An emergency handle with a 16 mm square socket turns a switch shaft through this part, with up to 150 N on a 120 mm arm. The shaft is nominally 10 mm in diameter with two flats 8 mm apart, both sizes made 0.05 mm smaller for play, and stands 12.8 mm out of the pointer below. An M4 screw in its end holds a 12 mm washer. Halfway through each movement a spring throws the shaft 30 degrees ahead of the hand, in either direction, and the hand must not slow it. The part stays on the shaft for good, in a dry cabinet. 1,500 a year.

The hand must be able to push the shaft but not hold it back, so the hole is two copies of the shaft's nominal section, turned 34 degrees apart. The shaft can run its 30 degrees ahead with 4 to spare.

This costs bearing area: only 1.8 mm of each flat still touches. At 18 N m that is 4 kN on 1.8 x 12 mm, about 190 MPa on average and 270 at the edge, which cold-drawn 11SMnPb30 bar carries.

Sixteen millimetre square bar already fits the socket, so the part is sawn off, drilled and broached, with no milling outside. The walls are 3 mm at their thinnest. At 12 mm high it is 0.8 mm shorter than the shaft's end, so the washer keeps it on without clamping it. Zinc plating protects it from handling.

The model, in CadQuery:

```python
"""Square head."""

import math

import cadquery as cq

SHAFT_D = 10
SHAFT_FLATS = 8
HEAD_SQUARE = 16
HEAD_HEIGHT = 12
HEAD_FREE = 34


def head_hole(d=SHAFT_D, flats=SHAFT_FLATS):
    """Lost motion on the shaft's flats: a hand winds the spring, but can't hold the snap back."""
    r = d / 2
    swing = math.radians(HEAD_FREE / 2)
    corner = math.acos(flats / d) - swing
    x, y = r * math.cos(corner), r * math.sin(corner)
    waist = flats / 2 / math.cos(swing)  # where the flats' two end positions cross
    return (
        cq.Workplane("XY")
        .moveTo(waist, 0)
        .lineTo(x, y)
        .threePointArc((0, r), (-x, y))
        .lineTo(-waist, 0)
        .lineTo(-x, -y)
        .threePointArc((0, -r), (x, -y))
        .close()
        .extrude(HEAD_HEIGHT)
    )


head = (
    cq.Workplane("XY")
    .box(HEAD_SQUARE, HEAD_SQUARE, HEAD_HEIGHT, centered=(True, True, False))
    .edges("|Z")
    .fillet(1)  # takes the 16 mm emergency handle or a spanner
    .cut(head_hole())
)

result = head
```
